This piece joins a drone's propeller to its steel shaft and also keeps the shaft from dropping out of its bearings. Take the shaft's upper shoulder as z = 0.

The knurled tip above it is 1.3 mm in diameter and 4.5 mm long. A bronze bush with a 4 mm flange ends at z = −0.2, and the piece touches it when the rotor hangs down. The propeller's socket is a round of 4.44 mm with two flats 3.44 mm apart at its ceiling, widening to 4.58 and 3.58 mm near its mouth. The mouth is at z = 3.3 and the ceiling at z = 9.8. A 1.4 × 5 mm tapping screw comes down through the 1 mm ceiling and clamps the propeller.

Expect 6 mN·m of peak torque, 0.43 N of upward pull and up to 6,000 rpm. The buyer will change propellers several times. Quantity: 800,000 a year.

Acetal suits the three jobs: it slides on the bronze flange, grips a knurl and takes a tapping screw again and again. The piece is injection moulded.

The bore is 1.22 mm, which gives 0.08 mm of interference on the tip. It is 4.6 mm deep, and above it a 1.1 mm pilot hole runs on to the top. With 1 mm of its length in the propeller, the screw reaches down to z = 5.8 and stays 1.3 mm clear of the steel.

The upper part is a 4.4 mm round with two flats 3.4 mm apart, slightly tapered to match the socket. The flats carry the torque, so the screw only clamps. The last 0.3 mm is bevelled to find the socket. A 5 mm collar below ends at z = 3.1. It stays 0.2 mm short of the propeller, so the clamping face is always the top at z = 9.8.

The model, in CadQuery:

```python
"""Propeller seat. Pressed on the shaft's knurled tip; it keys the propeller, takes its screw and holds the shaft in its bearings."""

from math import asin, cos, degrees, radians, sin, tan
import cadquery as cq

PILOT_D = 1.1
TOWER_TOP = 19.0
BUSH_FLANGE = 0.5
END_PLAY = 0.4                          # of the rotor shaft; the propeller seat is pressed on against a shim
TIP_D = 1.3
TIP_L = 4.5
SEAT_Z, SEAT_D, SEAT_COLLAR_D, SEAT_FLATS = TOWER_TOP + BUSH_FLANGE + END_PLAY / 2, 4.4, 5.0, 3.4
KNURL_PRESS = 0.08
HUB_Z = 32.5
HUB_L = 9.5
HUB_RECESS = 2.0
HUB_FLOOR = 1.0
SEAT_L, SEAT_COLLAR = HUB_Z - HUB_RECESS - HUB_FLOOR - SEAT_Z, HUB_Z - HUB_L - SEAT_Z - 0.2


def lean(height, angle):
    return abs(height) * tan(radians(angle))


def polar(r, angle):
    return r * cos(radians(angle)), r * sin(radians(angle))


def turned(profile):
    """A profile of (radius, z) revolved about the upright axis."""
    return cq.Workplane("XZ").polyline(profile).close().revolve(360, (0, 0), (0, 1))


def keyed_sketch(z, grow):
    """The round with two flats that drives the propeller."""
    r, flat = SEAT_D / 2 + grow, SEAT_FLATS / 2 + grow
    a = degrees(asin(flat / r))
    return (
        cq.Workplane("XY", origin=(0, 0, z))
        .moveTo(*polar(r, -a))
        .threePointArc((r, 0), polar(r, a))
        .lineTo(*polar(r, 180 - a))
        .threePointArc((-r, 0), polar(r, 180 + a))
        .close()
        .val()
    )


bore = (TIP_D - KNURL_PRESS) / 2
collar = turned([(0, 0), (SEAT_COLLAR_D / 2, 0), (SEAT_COLLAR_D / 2 + lean(SEAT_COLLAR, 1), SEAT_COLLAR), (0, SEAT_COLLAR)])
key = cq.Solid.makeLoft(
    [keyed_sketch(SEAT_COLLAR, 0.04), keyed_sketch(SEAT_L - 0.3, -0.03), keyed_sketch(SEAT_L, -0.3)], True
)
shaft_hole = turned([(0, 0), (bore + 0.25, 0), (bore, 0.3), (bore, TIP_L + 0.1), (PILOT_D / 2, TIP_L + 0.3), (PILOT_D / 2, SEAT_L), (0, SEAT_L)])

result = collar.union(cq.Workplane(obj=key)).cut(shaft_hole)
```
